A rover's gripper pitches and rolls at the wrist. This part joins the pitch gear to the roll bearings and holds the roll motor.
- Datum: pitch axis is z, the tool points along x.
- Gear housing: z = ±23, 60 across, 63 above z = 5, enters from +z; five grooves 6 wide, 4 deep, 16 long from its lower end at 0, ±30, ±60°.
- Two bearings, 42 × 7, at x = 39 and 49, then a 1.75 retaining ring.
- Roll motor: 16 across, parallel to x and 40 from it, 15° from +y toward -z; face at x = 35, pilot 7, four M2 on a 12 circle.
- Position switch: 4 × 12, nose at x = 40, radius 27.4, 200° from +y.
- From x = 41 a turning skirt, bore 51, surrounds the nose.
- A 9 × 5 plug must pass from behind the bearings toward -y.
- 28 N m peak pitch; 3 kg at x = 226.
- One yearly.

Two crossing sockets, a motor bed and a switch hole at odd angles make this a sintered PA12 piece. Only the bearings' seat needs accuracy, and that is bored on the mill to 41.92 for a press fit.

Glue and five lugs hold the gear housing. At 28 N m each lug takes about 200 N, 3 MPa.

The nose is 50 across, which clears the skirt by 0.5 and leaves 4 round the bearings. But the body's four corners stand out past the nose. If they ended at x = 41, just where the skirt begins, they would have no gap and would rub on it as it turns. So the body is cut off at x = 40, which leaves 1. A 44.5 groove at x = 56 takes the retaining ring. The load puts about 530 N on each bearing, 2 MPa on its seat.

The motor passes the gear housing with only a few tenths between them. A skin that thin wouldn't print soundly, so a window of 18 × 9 opens the bed onto the housing. A 2.5 wall in front carries pilot and screws.

A slot 11 wide and 6.5 long behind the bearings lets the plug out.

The part in FreeCAD (millimetres):

```python
"""Wrist hub."""

import math

import FreeCAD as App
import Part
from FreeCAD import Vector

X, Y, Z = Vector(1, 0, 0), Vector(0, 1, 0), Vector(0, 0, 1)
LEFT = Vector(-1, 0, 0)
FRONT = Vector(0, -1, 0)
CLEAR = {2: 2.4, 2.5: 2.9, 3: 3.4, 4: 4.5, 5: 5.5, 6: 6.6, 8: 9}
CIRCLIP = {42: (44.5, 1.75)}  # DIN 472: groove, thickness
B6806_OUTER, B6806_WIDTH = 42, 7
LEAD_IN, NYLON_TIGHT, GLUE_GAP = 0.4, 0.08, 0.1
LUG_W, LUG_DEEP = 6, 4  # the lugs of a printed socket, which key the metal piece that is glued into it
SLIP = 0.2
SWITCH = 4
SWITCH_L = 12
STRIP_T = 1
LEAD_PLUG = (20, 9, 5)
SOCKET = 48
SMALL_OUTER, SMALL_SEAT, SMALL_HALF = 60, 8, 23  # size 17
HUB_WALL = 4
BARREL_COLLAR, BARREL_STEP, BARREL_LUGS, BARREL_LUG_L = 1.5, 3, (-60, -30, 0, 30, 60), 16
FORK_R = 36
TOOL_BEARINGS = (39, 49)
TOOL_HOUSING = 50
TOOL_MOUTH = 61
TOOL_MOTOR_D, TOOL_MOTOR_SHAFT, TOOL_MOTOR_PILOT = 16, 4, 7
TOOL_MOTOR_CIRCLE, TOOL_MOTOR_SCREW = 12, 2
TOOL_MOTOR_X, TOOL_MOTOR_ANGLE = 35, -15
MODULE = 1.25
TOOL_TEETH = 48
PINION_TEETH = 16
GEAR_X = (42, 52)
TOOL_MOTOR_WALL = 2.5
TOOL_HOME = 27.4
TOOL_HOME_ANGLE = 200
TOOL_MOTOR_WINDOW = (18, 9)  # where the motor's bed opens onto the reducer's barrel
TOOL_STRIP_X = GEAR_X[0] - STRIP_T
TOOL_MOTOR_Y = MODULE * (TOOL_TEETH + PINION_TEETH) / 2  # so as to clear the reducer


def on(point, normal, x_dir):
    """A place whose z points along normal."""
    return App.Placement(point, App.Rotation(x_dir, normal.cross(x_dir), normal, "ZXY"))


def turn(axis, angle):
    return App.Placement(Vector(0, 0, 0), App.Rotation(axis, angle))


def shift(x, y, z=0):
    return App.Placement(Vector(x, y, z), App.Rotation())


def polar(radius, angle):
    return radius * math.cos(math.radians(angle)), radius * math.sin(math.radians(angle))


def circle_of(diameter, count, start=0):
    return [polar(diameter / 2, start + k * 360 / count) for k in range(count)]


def rod(d, z0, z1, frame=App.Placement(), point=(0, 0)):
    """A round bar along the frame's z."""
    bar = Part.makeCylinder(d / 2, z1 - z0, Vector(point[0], point[1], z0))
    return bar.transformed(frame.toMatrix())


def lead_in(d, z, frame=App.Placement()):
    """The cone that chamfers the mouth at z of a bore that opens toward +z."""
    wide, narrow = d / 2 + 2 * LEAD_IN, d / 2 - LEAD_IN
    cone = Part.makeCone(narrow, wide, 3 * LEAD_IN, Vector(0, 0, z - 2 * LEAD_IN))
    return cone.transformed(frame.toMatrix())


def block(xs, ys, zs, frame=App.Placement()):
    spans = (xs, ys, zs)
    box = Part.makeBox(*[b - a for a, b in spans], Vector(*[a for a, b in spans]))
    return box.transformed(frame.toMatrix())


def both(size):
    return -size / 2, size / 2


def tangents(discs):
    """The corners of the polygon that joins discs (x, y, radius), given anticlockwise, by their outer tangents."""
    points = []
    for (x0, y0, r0), (x1, y1, r1) in zip(discs, [*discs[1:], discs[0]]):
        normal = math.degrees(math.atan2(y1 - y0, x1 - x0) - math.acos((r0 - r1) / math.hypot(x1 - x0, y1 - y0)))
        c, s = polar(1, normal)
        points.append(((x0 + r0 * c, y0 + r0 * s), (x1 + r1 * c, y1 + r1 * s), normal))
    return points


def hull(discs, z=0):
    """The face that a band round the discs encloses."""
    runs = tangents(discs)
    edges = []
    for (x, y, r), before, after in zip(discs, [runs[-1], *runs], runs):
        middle = polar(r, before[2] + (after[2] - before[2]) % 360 / 2)
        start, end = Vector(*after[0], z), Vector(*after[1], z)
        edges.append(Part.Arc(Vector(*before[1], z), Vector(x + middle[0], y + middle[1], z), start).toShape())
        edges.append(Part.LineSegment(start, end).toShape())
    return Part.Face(Part.Wire(edges))


def slot(length, width, height, frame):
    """A bar with round ends, its length along the frame's x."""
    r = width / 2
    h = length / 2 - r
    a, b, c, d = Vector(-h, -r, 0), Vector(h, -r, 0), Vector(h, r, 0), Vector(-h, r, 0)
    outline = Part.Wire([
        Part.LineSegment(a, b).toShape(),
        Part.Arc(b, Vector(h + r, 0, 0), c).toShape(),
        Part.LineSegment(c, d).toShape(),
        Part.Arc(d, Vector(-h - r, 0, 0), a).toShape(),
    ])
    return Part.Face(outline).extrude(Vector(0, 0, height)).transformed(frame.toMatrix())


def lugs(d, angles, z, length, play=0):
    """The lugs that stand in the grooves of a round of diameter d."""
    limit = Part.makeCylinder(d / 2 + 1, length, Vector(0, 0, z))
    return [slot(2 * (LUG_DEEP - play), LUG_W - 2 * play, length, turn(Z, angle) * shift(d / 2, 0, z)).common(limit)
            for angle in angles]


def cut_all(shape, tools):
    for tool in tools:
        shape = shape.cut(tool)
    return shape


ALONG_X = on(Vector(0, 0, 0), X, Y)  # z along the link, x across it in the arm's plane
HUB_RADIUS = SMALL_OUTER / 2 + HUB_WALL
TOOL_MOTOR_FRAME = turn(X, TOOL_MOTOR_ANGLE) * shift(0, TOOL_MOTOR_Y) * ALONG_X
TOOL_CLIP_X = TOOL_BEARINGS[1] + B6806_WIDTH
TOOL_SWITCH = turn(X, TOOL_HOME_ANGLE) * on(Vector(TOOL_STRIP_X - 1, TOOL_HOME, 0), LEFT, Y)


def reducer_room(hub):
    """A hub's socket for its barrel, which enters from +z and stops on its collar."""
    waist, step = SMALL_OUTER, SMALL_SEAT - BARREL_STEP
    collar = SMALL_OUTER + 2 * BARREL_COLLAR
    hub = cut_all(hub, [
        rod(waist + SLIP, -SMALL_HALF, step),
        rod(collar + SLIP, step, SMALL_HALF),
        lead_in(collar + SLIP, SMALL_HALF),
    ])
    return hub.multiFuse(lugs(waist, BARREL_LUGS, -SMALL_HALF, BARREL_LUG_L - 0.5, GLUE_GAP)).removeSplitter()


def make_wrist_hub():
    """The tool points along x; its roll motor lies on +y, a little toward -z."""
    outline = hull([(0, 0, HUB_RADIUS), (TOOL_BEARINGS[0], -22, 2), (TOOL_BEARINGS[0], 22, 2)], -SMALL_HALF)
    hub = outline.extrude(Vector(0, 0, 2 * SMALL_HALF))
    hub = hub.makeChamfer(0.8, [e for e in hub.Edges if abs(e.CenterOfMass.z) > SMALL_HALF - 0.01])
    hub = hub.cut(block((TOOL_STRIP_X - 1, TOOL_MOUTH), both(2 * FORK_R), both(2 * FORK_R)))  # keeps the corners 1 off the turning skirt
    boss = (TOOL_MOTOR_X - 8, TOOL_STRIP_X - 1)
    hub = hub.multiFuse([
        rod(TOOL_HOUSING, TOOL_BEARINGS[0] + 0.5, TOOL_MOUTH, ALONG_X),
        rod(TOOL_MOTOR_D + 5, *boss, TOOL_MOTOR_FRAME),
        block((20 - TOOL_MOTOR_Y, 0), both(TOOL_MOTOR_D + 2), boss, TOOL_MOTOR_FRAME),
        rod(SWITCH + 4, 0, SWITCH_L, TOOL_SWITCH),
    ]).removeSplitter()
    hub = reducer_room(hub)

    window = on(TOOL_MOTOR_FRAME.Base, FRONT, X)
    screws = circle_of(TOOL_MOTOR_CIRCLE, 4, 45)
    hub = cut_all(hub, [
        # a home switch is glued in with its nose at the frame's origin
        rod(SWITCH + GLUE_GAP, -1, SWITCH_L + 3, TOOL_SWITCH),
        block((0, SWITCH_L), both(3), (SWITCH_L, SWITCH_L + 3), TOOL_SWITCH),  # the lead's way
        rod(B6806_OUTER - 4, HUB_RADIUS - 1, TOOL_MOUTH, ALONG_X),
        rod(B6806_OUTER - NYLON_TIGHT, TOOL_BEARINGS[0], TOOL_MOUTH, ALONG_X),
        lead_in(B6806_OUTER, TOOL_MOUTH, ALONG_X),
        rod(CIRCLIP[42][0], TOOL_CLIP_X, TOOL_CLIP_X + CIRCLIP[42][1] + 0.15, ALONG_X),
        block((TOOL_BEARINGS[0] - LEAD_PLUG[2] - 1, TOOL_BEARINGS[0] + 0.5), (-SOCKET, 0), both(LEAD_PLUG[1] + 2)),  # passes the grip motor's plug
        rod(TOOL_MOTOR_D + 0.5, -FORK_R, TOOL_MOTOR_X, TOOL_MOTOR_FRAME),
        slot(*TOOL_MOTOR_WINDOW, TOOL_MOTOR_D * 0.75, window),
        rod(TOOL_MOTOR_PILOT + 0.2, TOOL_MOTOR_X, TOOL_MOTOR_X + TOOL_MOTOR_WALL, TOOL_MOTOR_FRAME),
        rod(TOOL_MOTOR_SHAFT + 1.5, TOOL_MOTOR_X, TOOL_MOUTH, TOOL_MOTOR_FRAME),
        *[rod(CLEAR[TOOL_MOTOR_SCREW], TOOL_MOTOR_X, TOOL_MOUTH, TOOL_MOTOR_FRAME, p) for p in screws],
        *[rod(4.2, TOOL_MOTOR_X + TOOL_MOTOR_WALL, TOOL_MOUTH, TOOL_MOTOR_FRAME, p) for p in screws],
    ])
    return hub.removeSplitter()


result = make_wrist_hub()
Part.show(result)
```
